Two horizontal members, one under the deck and one on the base plate, close the back of a 1200 mm wide cabinet. Make them identical; the upper one is turned over. Yearly need: 50.

Each lies between two corner posts 1140 mm apart, with one face against a 10 mm plate. Datum is mid-length, at the cabinet's rear face. The plate's M6 screws come at x = ±150 and ±450, 15 mm in.

The opposite face serves three sheet panels, all 14 mm in. The middle panel stands on 5 mm pins at ±268. M5 screws at ±288, ±391 and ±535 come from the deck, right through the upper member, and their tips hold the panels' tops. At the lower member, M5 screws at ±391 and ±535 hold the outer panels' feet.

A fitter may lean on the deck edge with 500 N at mid-length.

A hollow section gives threads and stiffness with little weight. I choose 30 × 45 mm in 6063-T6, extruded, sawn to 1140 mm, drilled in a jig and anodised.

The walls differ because their work differs. The two that take screws are 7 mm thick, seven turns of M6 or nearly nine of M5. The two upright ones only join them and are 3.5 mm.

Standing 45 mm high, the section has I = (30 × 45³ - 23 × 31³)/12 = 170,700 mm⁴. If the rail alone carries 500 N between its outer plate screws, 900 mm apart, it bends 500 × 900³/(48 × 69,000 × 170,700) = 0.65 mm at 15 MPa. The plate helps in practice.

For the panels, the plate-side wall has 5.5 mm clearance holes and the far wall M5 threads in line. A long screw from the deck thus threads only at the far wall. The same threads take the foot screws in the lower rail. Two 5 mm holes hold the pins.

The part in FreeCAD (millimetres):

```python
"""Rear rail."""

import FreeCAD as App
import Part
from FreeCAD import Vector

HALF_W = 600
RAIL_W = 30
RAIL_H = 45
RAIL_SIDE = 3.5
RAIL_WALL = 7
PANEL_HOLE_Y = 14
PANEL_GAP = 2
PANEL_PIN_IN = 90
PANEL_SCREW_IN = 70
END_PANEL_W, END_SCREW_IN = 210, 35  # all that is wired or piped sits on a fixed panel at each end of the back; the bare one between them lifts off
CLEARANCE = {3: 3.4, 4: 4.5, 5: 5.5, 6: 6.6, 8: 9}
UP = Vector(0, 0, 1)
DOWN = Vector(0, 0, -1)


def level(spots, z):
    return [Vector(x, y, z) for x, y in spots]


def rounded_bar(length, width, height, radius):
    """A bar along x, centred on the rail's section, with its long edges rounded."""
    corner = Vector(-length / 2, (RAIL_W - width) / 2, (RAIL_H - height) / 2)
    box = Part.makeBox(length, width, height, corner)
    return box.makeFillet(radius, [e for e in box.Edges if abs(e.Length - length) < 0.001])


def hole(points, way, d, depth):
    """Holes from points along way."""
    return [Part.makeCylinder(d / 2, depth, p, way) for p in points]


def clear(m, points, way, depth):
    return hole(points, way, CLEARANCE[m], depth)


def tap(m, points, way, depth):
    return hole(points, way, m, depth)


RAIL_L = 2 * HALF_W - 2 * RAIL_W
END_X = RAIL_L / 2 - PANEL_GAP - END_PANEL_W / 2
END_PANELS = {"Mains": -END_X, "Air": END_X}
BAY = {"Rear": 2 * END_X - END_PANEL_W, "End": END_PANEL_W + 2 * PANEL_GAP}  # the length that a panel fills
RAIL_SCREWS = (-450, -150, 150, 450)


def panel_holes(kind, inset):
    return [(s * (BAY[kind] / 2 - inset), PANEL_HOLE_Y) for s in (-1, 1)]


def panel_screws():
    """Along the rail of one side; the rear one has the end panels' too."""
    ends = [(at + x, y) for at in END_PANELS.values() for x, y in panel_holes("End", END_SCREW_IN)]
    return panel_holes("Rear", PANEL_SCREW_IN) + ends


bar = rounded_bar(RAIL_L, RAIL_W, RAIL_H, 1.5)
bar = bar.cut(rounded_bar(RAIL_L, RAIL_W - 2 * RAIL_SIDE, RAIL_H - 2 * RAIL_WALL, 2))

holes = tap(6, [Vector(x, RAIL_W / 2, 0) for x in RAIL_SCREWS], UP, RAIL_WALL)
holes += hole(level(panel_holes("Rear", PANEL_PIN_IN), RAIL_H), DOWN, 5, RAIL_WALL)
holes += clear(5, level(panel_screws(), 0), UP, RAIL_WALL)
holes += tap(5, level(panel_screws(), RAIL_H), DOWN, RAIL_WALL)

result = bar.cut(holes).removeSplitter()
Part.show(result)
```
